A light bar, 170 mm long and 0.31 kg, sits across the sloping nose of an outdoor robot. Two of these hold it, one at each end.

Requirements, measured from the bar's flat end face and from the nose's surface:
- The bar has an M6 thread in each end face, on its tilting axis, which must lie 26 mm off the surface.
- Three screw heads, 5 mm wide, stand 1.6 mm proud of each end face, their middles 13.5, 13.5 and 16.5 mm from the axis. With the lamp at its usual aim, 5° above level, they leave 10.8 mm free on either side of a line from the axis square to the nose.
- The nose has an M6 nut 17 mm outward from the end face. Its bolt has a 14.2 mm flange.
- The lamp must tilt for aiming and then stay put.
- Jolts of ten times its weight, in any direction: 15 N at each pivot.
- Rain and mud; hands come near when aiming.
- One shape for both ends.
- 60 a year.

Two bolts at right angles to each other ask for a plain angle: an ear against the lamp's end face and a foot on the nose. I cut it from 2 mm mild steel and bend it once, with a 2 mm inside radius. It is symmetrical across its width, so the same piece turned round serves the other end.

The worst jolt runs along the lamp and bends the ear across its thickness. From the pivot to the top of the bend are 22 mm: 15 N × 22 mm on 20 × 2²/6 = 13.3 mm³ gives 25 MPa.

Both legs are 20 mm wide and end in a half circle round their 6.6 mm holes, so no corner sticks out. The foot's bolt flange clears the bend by 6 mm. The ear passes between the lamp's screw heads with 0.8 mm to spare on either side. They meet its edges after a tilt of 4.7° up or 13° down, so the aim can be set from 8° below level to 9.7° above, and no further. Friction under the pivot screw holds the aim. The piece is tumbled to take off the burrs and then powder coated.

The part in FreeCAD (millimetres):

```python
"""Lamp bracket."""

import math
import FreeCAD as App
import Part
from FreeCAD import Vector

THIN = 2
THIN_BEND_R = 2
CLEAR = {3: 3.4, 4: 4.5, 5: 5.5, 6: 6.6, 8: 9}  # ISO 273 medium holes
BAR_OFF = 26
BRACKET_W, BRACKET_BOLT = 20, 17
X, Z = Vector(1, 0, 0), Vector(0, 0, 1)


def bend(radius):
    """The arc of one face of the sheet, from the ear to the foot."""
    y, c = -BRACKET_W / 2, THIN + THIN_BEND_R
    mid = c - radius * math.sqrt(0.5)
    return Part.Arc(Vector(c - radius, y, c), Vector(mid, y, mid), Vector(c, y, c - radius)).toShape()


outer, inner = bend(THIN_BEND_R + THIN), bend(THIN_BEND_R)
c = THIN + THIN_BEND_R
y = -BRACKET_W / 2
foot = Part.makePolygon([Vector(c, y, 0), Vector(BRACKET_BOLT, y, 0), Vector(BRACKET_BOLT, y, THIN), Vector(c, y, THIN)])
ear = Part.makePolygon([Vector(THIN, y, c), Vector(THIN, y, BAR_OFF), Vector(0, y, BAR_OFF), Vector(0, y, c)])
section = Part.Face(Part.Wire([outer] + foot.Edges + [inner] + ear.Edges))
bracket = section.extrude(Vector(0, BRACKET_W, 0))

ends, holes = [], []
side = Vector(0, BRACKET_W / 2, 0)
for hole, way, normal in ((X * BRACKET_BOLT, X, Z), (Z * BAR_OFF, Z, X)):  # round ends and holes of foot and ear
    arc = Part.Arc(hole - side, hole + way * (BRACKET_W / 2), hole + side).toShape()
    chord = Part.LineSegment(hole + side, hole - side).toShape()
    ends.append(Part.Face(Part.Wire([arc, chord])).extrude(normal * THIN))
    holes.append(Part.makeCylinder(CLEAR[6] / 2, THIN, hole, normal))

result = bracket.multiFuse(ends).cut(holes).removeSplitter()
Part.show(result)
```
